This is the wheel of a Turgo turbine, 30 a year. One 82 mm jet at 47 m/s strikes its inlet face at 22.5° to the wheel's plane, centred 210 mm from the axis. It turns at 1,000 rpm, 1,900 at runaway, day and night in water with fine sand. The jet drives it with 11 kN and pushes it along the axis with 4.5 kN.

Depths are from the inlet face. The shaft's seat is 120.07 mm across, from 14 to 160 mm, ending at a shoulder 150 mm across. Its key is 32 mm wide and needs 7.4 mm of depth in the hub. A nut 176 mm across presses on the hub at 12 mm; its locking pin, 5.5 mm thick, enters 4 mm at radius 78 mm.

The casing allows 760 mm across. Worn edges are welded on site without heat treatment, and the wheel must come off with a puller. Our foundry can't pour 13Cr-4Ni.

Every blade takes a pulse each turn, about 5 × 10⁸ a year, so I want no joints at the roots. Hub, 20 blades and ring are one sand casting, with a core for each passage. 304L can be poured here and welded without heat treatment, though sand wears it sooner than 13Cr-4Ni.

Blades 66 mm apart let three or four share the jet. The 686 mm ring holds their tips over a little more than the front half of a 122 mm row; farther back water can leave outward. At the inlet the passage runs from radius 141 to 293 mm, clear of a jet that spans 169 to 251 mm.

The noses are cast thick, then milled to 0.8 mm on an 18° wedge. The middle line starts at 47° and leaves at 20°, turning the water back against the travel.

The bore is ground to 120 H6 for a shrink fit. Four M16 puller holes on a 154 mm circle hide under the nut.

CAD program (build123d, mm):

```python
"""Runner."""

from math import acos, degrees, log, radians, sin
from build123d import *

RING_D, RING_EDGE_D, RING_W, RING_EDGE_R = 686, 674, 66, 4
RING_LAND = (8, 30)  # depths between which the rim has its full diameter
ROW_D, ROW_BACK_D, ROW_DEPTH, ROW_CORNER_R = 652, 646, 122, 34  # turned outline of the blades behind the ring, its back
RING_FILLET = 6  # where that outline leaves the ring
RECESS_D, RECESS_FLOOR_D, RECESS_DEPTH = 228, 214, 12
BOSS_D, BOSS_FILLET, HUB_END = 190, 12, -160
BORE_D, HUB_CHAMFER = 120, 3  # ground to ISO 286 H6
HUB_KEYWAY = 7.4  # DIN 6885
PULLERS, PULLER_R, FIRST_PULLER = 4, 77, 45  # tapped holes under the nut, for a puller's studs and for eye bolts
PULLER_D, PULLER_DEPTH, PULLER_DRILL, PULLER_DRILL_DEPTH = 16, 32, 14, 40
DOG_HOLE_D, DOG_HOLE_DEPTH = 6, 6  # drilled through the tightened nut, for its lock screw
BLADES, FIRST_BLADE, PITCH_R = 20, 91, 210
INLET_ANGLE = 47  # of the camber line to the wheel's plane, on the pitch circle; the nose's back lies along the water's path
OUTLET_ANGLE = 20
INLET_SCOOP = (125, 245)  # radius of a blade's hollow, and how far its centre lies from the axis
OUTLET_SCOOP = (200, 240)
PASSAGE = [  # depth, inner radius, outer radius, blade thickness, height of the blends into hub and ring
    (0, 141, 293, 0.8, 18, 12),  # the knife edge that slices the jet
    (6, 140, 289, 3.4, 18, 14),
    (12, 139, 286, 6, 18, 16),  # the foot of the sharpened nose
    (34, 135, 287, 9, 16, 23),
    (96, 126, 346, 7.5, 13, 28),
    (126, 122, 346, 5, 9, 20),
]
NOSE_ROW = 2
BLEND_RUN, RING_PULL, HUB_PULL = 1.3, 0.8, 1.4  # a blend's length along the ring, and its tangents, for each mm of its height
JOURNAL_L = 115
NUT_DRAW = 2
THRUST_W = 20
THRUST_AT = -467
COLLAR_W = 10
SEAL_L = 30
FLYWHEEL_D, FLYWHEEL_L = 105, 130  # a seat farther along the shaft; doesn't shape the runner
COUPLING_D, COUPLING_L = 95, 130  # the shaft's drive end; doesn't shape the runner
SEAT_AT = -RECESS_DEPTH - NUT_DRAW
JOURNAL_AT = THRUST_AT - THRUST_W
COLLAR_AT = JOURNAL_AT - JOURNAL_L
SEAL_AT = COLLAR_AT - COLLAR_W
FLYWHEEL_AT = SEAL_AT - SEAL_L
COUPLING_AT = FLYWHEEL_AT - FLYWHEEL_L
KEYS = {
    "Runner key": (32, 18, 125, 11, BORE_D, SEAT_AT - 66),
    "Flywheel key": (28, 16, 110, 10, FLYWHEEL_D, FLYWHEEL_AT - FLYWHEEL_L / 2),
    "Coupling key": (25, 14, 125, 9, COUPLING_D, COUPLING_AT - COUPLING_L / 2),
}
NUT_HOLES_R = 78
NUT_TURN = -12


def corner(sketch, diameter, z):
    return sketch.vertices().sort_by_distance((diameter / 2, z))[0]


def polar(radius, angle):
    return Vector(radius, 0).rotate(Axis.Z, angle)


def blade_angle(radius, depth, offset):
    """Where round the wheel the first blade lies: its back at a positive offset from its middle, its hollow at a negative one."""
    share = depth / ROW_DEPTH
    inlet, turn = radians(INLET_ANGLE), radians(180 - INLET_ANGLE - OUTLET_ANGLE)
    lean = sin(inlet + turn * share)  # the blade's slope changes evenly from inlet to outlet
    camber = ROW_DEPTH / turn * log(lean / sin(inlet)) + offset * (1 / lean - 1)
    scoop, centre = (a + (b - a) * share for a, b in zip(INLET_SCOOP, OUTLET_SCOOP))
    here, on_pitch = (acos((r**2 + centre**2 - s**2) / (2 * r * centre)) for r, s in ((radius, scoop + offset), (PITCH_R, scoop)))
    return FIRST_BLADE + degrees(camber / PITCH_R + here - on_pitch)


def passage(rows):
    """The waterway between the back of one blade and the hollow of the next: round at the hub, and filleted into the ring."""
    sections = []
    with BuildPart() as waterway:
        for depth, hub_r, ring_r, thickness, hub_blend, ring_blend in rows:
            radii = hub_r + hub_blend, PITCH_R, ring_r - ring_blend
            run = degrees(BLEND_RUN * ring_blend / ring_r)
            start = blade_angle(ring_r, depth, thickness / 2) + run
            end = blade_angle(ring_r, depth, -thickness / 2) + 360 / BLADES - run
            with BuildSketch(Plane.XY.offset(-depth), mode=Mode.PRIVATE) as section:
                with BuildLine():
                    back = ThreePointArc([polar(r, blade_angle(r, depth, thickness / 2)) for r in radii])
                    roof = CenterArc((0, 0), ring_r, start, end - start)
                    hollow = ThreePointArc([polar(r, blade_angle(r, depth, -thickness / 2) + 360 / BLADES) for r in reversed(radii)])
                    for before, after, pull in ((back, roof, RING_PULL * ring_blend), (roof, hollow, RING_PULL * ring_blend),
                                                (hollow, back, HUB_PULL * hub_blend)):
                        Bezier(before @ 1, before @ 1 + (before % 1) * pull, after @ 0 - (after % 0) * pull, after @ 0)
                make_face()
            sections.append(section.sketch)
        loft(sections[:NOSE_ROW + 1])
        loft(sections[NOSE_ROW:])
    return waterway.part


def runner_section():
    land = [(RING_D / 2, -depth) for depth in reversed(RING_LAND)]
    with BuildSketch() as section:
        Polygon((BORE_D / 2, HUB_END), (BOSS_D / 2, HUB_END), (BOSS_D / 2, -ROW_DEPTH), (ROW_BACK_D / 2, -ROW_DEPTH),
                (ROW_D / 2, -RING_W), (RING_EDGE_D / 2, -RING_W), *land, (RING_EDGE_D / 2, 0),
                (RECESS_D / 2, 0), (RECESS_FLOOR_D / 2, -RECESS_DEPTH), (BORE_D / 2, -RECESS_DEPTH), align=None)
        fillet(section.vertices().sort_by(Axis.X)[-4:], RING_EDGE_R)
        fillet(corner(section, ROW_D, -RING_W), RING_FILLET)
        fillet(corner(section, ROW_BACK_D, -ROW_DEPTH), ROW_CORNER_R)
        fillet(corner(section, BOSS_D, -ROW_DEPTH), BOSS_FILLET)
        chamfer([corner(section, BOSS_D, HUB_END), *section.vertices().group_by(Axis.X)[0]], HUB_CHAMFER)
    return section.sketch


section = runner_section()
with BuildPart() as wheel:
    revolve(Plane.XZ * section, Axis.Z)
    with BuildSketch():
        Rectangle(BORE_D / 2 + HUB_KEYWAY, KEYS["Runner key"][0], align=(Align.MIN, Align.CENTER))
    extrude(amount=HUB_END, mode=Mode.SUBTRACT)
    with Locations((0, 0, -RECESS_DEPTH)):
        with PolarLocations(PULLER_R, PULLERS, FIRST_PULLER):
            Hole(PULLER_D / 2, PULLER_DEPTH)
            Hole(PULLER_DRILL / 2, PULLER_DRILL_DEPTH)
        with Locations(polar(NUT_HOLES_R, NUT_TURN)):
            Hole(DOG_HOLE_D / 2, DOG_HOLE_DEPTH)

result = wheel.part.cut(Compound(PolarLocations(0, BLADES) * passage(PASSAGE)))
```
